A power strip's controller is changed while mains is live behind it. We need the seat that holds the controller and keeps fingers from the mains space. Datum: middle of the controller in x and y; z from the strip's back.

The controller rests at z = 103 on both ends and is held there by two M3 screws at x = ±68.5, y = 0. Its back, 123.4 x 47.6, reaches down to z = 87, and a narrow rib at x = 52 to z = 82. It plugs into a socket 13 mm tall at x = -52, whose top must be at z = 85.7. The socket has M3 fixings at y = ±12 and, below, a sleeve 5.6 mm across and 2.4 mm long that guards its lead from the edge of the hole.

The housing's sides have inner faces at y = ±24.8, with M3 screws at x = -54 and 62, z = 80. Neighbouring parts start at x = ±83. An M6 earth stud is needed. Plugging in a USB stick pushes with up to 35 N. Make 4,000 a year.

A tray with a closed floor separates the controller from the mains. I punch and fold it from 1.2 mm galvanised DX51D. It needs no paint, so the earth stud's washer lands on bare metal.

The socket's height puts the floor's upper face at z = 72.7. The ends rise at x = ±77 and turn inward as lips at z = 103, which carry the controller and its two M3 collars. The lips leave 124.4 mm between them, so the 123.4 mm back passes with 0.5 mm at each end.

Even with all 35 N on the tip of one 14.8 mm lip, 44.4 mm wide, the stress is 35 x 14.8 / (44.4 x 1.2² / 6) = 49 MPa.

The side flanges stop at z = 86, because the controller's back is nearly as wide as the housing and ends at 87. They hold the four M3 collars for the side screws. The ends stand 2.6 mm off the housing's sides, too little for a finger.

The model, in FreeCAD:

```python
"""Bay."""

import FreeCAD as App
import Part
from FreeCAD import Vector

WIDTH = 52
FACE_Z = 110
T, R, GAP = 1.2, 1.2, 0.2  # sheet, inner bend radius, play to each of the housing's sides
NEST = WIDTH / 2 - T - GAP  # half width of what lies between the sides
STUD_D = 6
BAY_STUD = (0, -16)
SINK_D = 5.2
CLEAR_D = 3.5
COLLAR_H = 1.1
CTRL_SEAT = 7
CAPTIVE_X = 68.5
DOCK = (-52, 0)
DOCK_EARS = 12
LEAD_D = 6
BAY_HALF, BAY_Z, BAY_LIP, BAY_SIDE = 77, 71.5, 62.2, (69, 86)
BAY_SCREWS = [(-54, 80), (62, 80)]
NEAR, FAR = -1, 1
X, Y, Z = Vector(1, 0, 0), Vector(0, 1, 0), Vector(0, 0, 1)


def block(x, y, z0, z1):
    """A block centred on the z axis, from z0 to z1."""
    return Part.makeBox(x, y, z1 - z0, Vector(-x / 2, -y / 2, z0))


def edges_along(solid, axis):
    return [e for e in solid.Edges if abs(e.tangentAt(e.FirstParameter).dot(axis)) > 0.9]


def round_all(solid, axis, r):
    """Round all the edges along the axis."""
    return solid.makeFillet(r, edges_along(solid, axis))


def round_bottom(solid, axis, r):
    """Round the bottom edges along the axis."""
    middle = solid.CenterOfMass.z
    return solid.makeFillet(r, [e for e in edges_along(solid, axis) if e.CenterOfMass.z < middle])


def tapped_collars(body, places, inward, depth, d=3, t=T):
    collars = [Part.makeCylinder((d + t) / 2, depth, p, inward) for p in places]
    holes = [Part.makeCylinder(d / 2, depth, p, inward) for p in places]
    return body.fuse(collars).cut(holes)


DOCK_FIX = [(DOCK[0], s * DOCK_EARS) for s in (-1, 1)]
SEAT_Z = FACE_Z - CTRL_SEAT

# floor, ends and lips
end_width = 2 * (NEST - T - R)
ends = round_all(block(2 * BAY_HALF, end_width, BAY_Z, SEAT_Z), Y, R + T)
ends = ends.cut(round_all(block(2 * (BAY_HALF - T), end_width, BAY_Z + T, SEAT_Z - T), Y, R))
ends = ends.cut(block(2 * BAY_LIP, end_width, SEAT_Z - 2 * T, SEAT_Z + T))

# floor and sides
sides = round_bottom(block(2 * BAY_SIDE[0], 2 * NEST, BAY_Z, BAY_SIDE[1]), X, R + T)
sides = sides.cut(
    round_bottom(block(2 * BAY_SIDE[0], 2 * (NEST - T), BAY_Z + T, BAY_SIDE[1] + T), X, R)
)

body = ends.fuse(sides).removeSplitter()

# collars, from the outer face of the sheet inward
for way in (NEAR, FAR):
    places = [Vector(x, way * NEST, z) for x, z in BAY_SCREWS]
    body = tapped_collars(body, places, Y * -way, T + COLLAR_H)
body = tapped_collars(
    body,
    [Vector(s * CAPTIVE_X, 0, SEAT_Z) for s in (-1, 1)],
    Z * -1,
    T + COLLAR_H,
)

# floor holes, the countersinks from below
holes = []
for x, y in DOCK_FIX:
    at = Vector(x, y, BAY_Z)
    holes.append(Part.makeCylinder(CLEAR_D / 2, T + 1, at))
    holes.append(Part.makeCone(SINK_D / 2, 0, SINK_D / 2, at))
holes.append(Part.makeCylinder(LEAD_D / 2, T, Vector(*DOCK, BAY_Z)))
holes.append(Part.makeCylinder(STUD_D / 2, T, Vector(*BAY_STUD, BAY_Z)))
body = body.cut(holes)

result = body.removeSplitter()
Part.show(result)
```
